This part closes a small vacuum chamber in which a dispensing needle is cleared of epoxy. The operator pulls it off by hand to change the liner inside.

- Datum: the chamber's shoulder, 34 mm across, on which the part sits.
- Above it rises a neck, 30 mm across and 9 mm high. An O-ring of 2 mm cord lies in its groove, 26.7 mm in diameter, at 4.5 mm height.
- The liner inside is 20 mm across and ends at 14 mm height.
- The needle enters from above, on the axis, through a soft silicone boot. The boot's body is 8.6 mm across and 7 mm long with its tapered end, under a 12 mm flange.
- A sensor stands 20 mm from the axis.
- Vacuum pulls the part down with 72 N at most. Gloved, sticky fingers.
- 150 a year.

The bore settles the seal. At 30.2 mm it clears the neck by 0.1 mm a side and squeezes the 2 mm cord to 1.75 mm, or 12%. Untouched, the O-ring measures 30.7 mm, so the mouth opens to 31.4 mm and narrows over 1.5 mm, which leads the ring in without cutting it.

Inside, the bore is 17 mm high and passes 3 mm above the liner. The top is 4 mm thick, and its 8 mm hole grips the boot's 8.6 mm body while the flange rests outside.

The outside is 36 mm, which leaves 2 mm to the sensor. That is little room for a knob or a rim, so two grooves, 2 mm wide and 1 mm deep, give the fingers a hold. The wall behind them is still 1.9 mm.

Acetal sheds cured epoxy, and the whole shape is turned from bar.

CAD program (build123d, mm):

```python
"""Purge lid."""

from build123d import *

CUP_NECK = 30
LID_D, LID_H, LID_T, LID_PLAY, LID_GRIPS, BOOT_D = 36, 21, 4, 0.2, (9, 13), 8
CUT = Mode.SUBTRACT


def turned(*profile, mode=Mode.ADD):
    """A body of revolution about z, from (radius, z) corners."""
    with BuildSketch(Plane.XZ) as section:
        Polygon(*profile, align=None)
    revolve(section.sketch, Axis.Z, mode=mode)


r, bore = LID_D / 2, (CUP_NECK + LID_PLAY) / 2
with BuildPart() as part:  # the chamfer leads the O-ring in
    turned((bore + 0.6, 0), (r, 0), (r, LID_H), (BOOT_D / 2, LID_H), (BOOT_D / 2, LID_H - LID_T), (bore, LID_H - LID_T), (bore, 1.5))
    for z in LID_GRIPS:
        turned((r - 1, z), (r, z), (r, z + 2), (r - 1, z + 2), mode=CUT)

result = part.part
```
